Sixty times a year a walking robot needs a right lower leg that carries its own knee servo. From the knee axis, with x outward, y forward and z up, the servo's case spans x = ±6.1 and z = −16.7 to 6.1; its ears lie at y = 5 with holes 27.8 mm apart, and the case reaches back to y = −10.9. The thigh's fork encloses the knee: its front cheek, at y = 16.3, is driven by the servo, and its rear cheek has a 6 mm bore from y = −15.4 to −20.2 on the knee axis. The fork's web lies 19.5 mm from the axis. A plastic foot sleeve of 3.6 mm radius must sit 86.4 mm below the knee. In a stumble it takes 7 N, with the foot up to 34 mm inward of the knee. The robot walks on dry indoor floors.

A servo that moves with the shin needs a notch to sit in and something behind it to carry the second pivot. The shin is a flat PLA plate, 6 mm thick, printed lying on the servo's seat so that it bends along the layers.

The notch is open on the inner side and leaves 0.25 mm round the case. Prongs 5 mm high above and below take the ear screws. Only the spine behind the notch joins the two, 7.15 mm wide. The stumble acts about 36 mm from the middle of its lower end: 7 × 36 / (6 × 7.15² / 6) = 5 MPa, a tenth of what PLA bears.

Below the servo the plate splits into spine and strut round a window, which saves weight at the end of the leg, then tapers to a point for the foot sleeve. A bracket reaches back beside the servo to a tab 3.1 mm thick, whose 5.6 mm pin enters the fork's rear cheek by 4.4 mm.

CAD program (build123d, mm):

```python
"""Right shin."""

import functools
from build123d import *

LEAD_IN = 0.4
SERVO_L, SERVO_W = 22.8, 12.2
SERVO_AXIS = 6.1  # from the nearer end of the case
SERVO_MID = SERVO_AXIS - SERVO_L / 2
EAR_PITCH = 27.8
EAR_HOLES = (SERVO_MID + EAR_PITCH / 2, SERVO_MID - EAR_PITCH / 2)
SEAT_PLAY = 0.25  # round the case
SEAT_SIDE = SERVO_W / 2 + SEAT_PLAY
SEAT_NEAR, SEAT_FAR = SERVO_AXIS + SEAT_PLAY, SERVO_AXIS - SERVO_L - SEAT_PLAY
PRONG_W = 5
EAR_SCREW = (2, 8)
PILOT = 0.8  # of a screw's diameter
PIN_D = 5.6
PIN_L = 4.4
TAB_R, TAB_IN, TAB_OUT = 6, -11.3, -14.4  # the tab behind a servo that carries the pin
EAR_FACE = 5  # y of the face that a thigh or knee servo is screwed to
FORK_IDLER = TAB_OUT - 1
SHIN_T, SHIN_BACK = 6, 13.5
SLEEVE_TOP = -68
SHIN_SPINE = [(SEAT_SIDE, 24.3), (7.7, 24.3), (SHIN_BACK, 10), (SHIN_BACK, -20), (8.3, SLEEVE_TOP)]
SHIN_TIP = [(1.4, -88), (-0.6, -88)]
SHIN_STRUT = [(-1.5, SLEEVE_TOP), (-6.5, -22)]
SHIN_WINDOW = [(-1.2, SEAT_FAR - PRONG_W), (6, SEAT_FAR - PRONG_W), (2.4, -57)]
BRACKET_OUT, BRACKET_TOP, BRACKET_LOW = 11, 6, -8
UP_FROM = (Align.CENTER, Align.CENTER, Align.MIN)


def side_plane(y):
    """The plane at y in which side views are drawn; it is extruded toward -y."""
    return Plane.XZ.offset(-y)


@functools.cache
def fork_pin():
    """The pin that a thigh's idler cheek runs on, standing on its tab."""
    with BuildPart() as pin:
        Cylinder(PIN_D / 2, TAB_OUT - FORK_IDLER + PIN_L, align=UP_FROM)
        chamfer(pin.faces().sort_by(Axis.Z)[-1].edges(), LEAD_IN)
    return pin.part


@functools.cache
def make_right_shin():
    back, inner, prong_top = EAR_FACE - SHIN_T, -SERVO_W / 2, SEAT_NEAR + PRONG_W
    with BuildPart() as shin:
        with BuildSketch(side_plane(EAR_FACE)):
            Polygon(
                *SHIN_SPINE, *SHIN_TIP, *SHIN_STRUT,
                (SHIN_STRUT[-1][0], SEAT_FAR), (SEAT_SIDE, SEAT_FAR), (SEAT_SIDE, SEAT_NEAR),  # the servo's notch
                (inner, SEAT_NEAR), (inner, prong_top - 1.2), (inner + 1.2, prong_top), (SEAT_SIDE, prong_top),
                align=None,
            )
            Polygon(*SHIN_WINDOW, align=None, mode=Mode.SUBTRACT)
            with Locations(*[(0, z) for z in EAR_HOLES]):
                Circle(PILOT * EAR_SCREW[0] / 2, mode=Mode.SUBTRACT)
        extrude(amount=SHIN_T)
        with BuildSketch(side_plane(back)):  # the bracket beside the knee servo
            Polygon((SEAT_SIDE, BRACKET_TOP), (BRACKET_OUT, BRACKET_TOP), (BRACKET_OUT, BRACKET_LOW), (SEAT_SIDE, BRACKET_LOW), align=None)
        extrude(amount=back - TAB_OUT)
        with BuildSketch(side_plane(TAB_IN)):  # and its tab behind the servo
            Circle(TAB_R)
            Polygon((0, TAB_R), (SEAT_SIDE, BRACKET_TOP), (SEAT_SIDE, BRACKET_LOW), (0, -TAB_R), align=None)
        extrude(amount=TAB_IN - TAB_OUT)
        with Locations(Location((0, TAB_OUT, 0), (90, 0, 0))):
            add(fork_pin())
    return shin.part


result = make_right_shin()
```
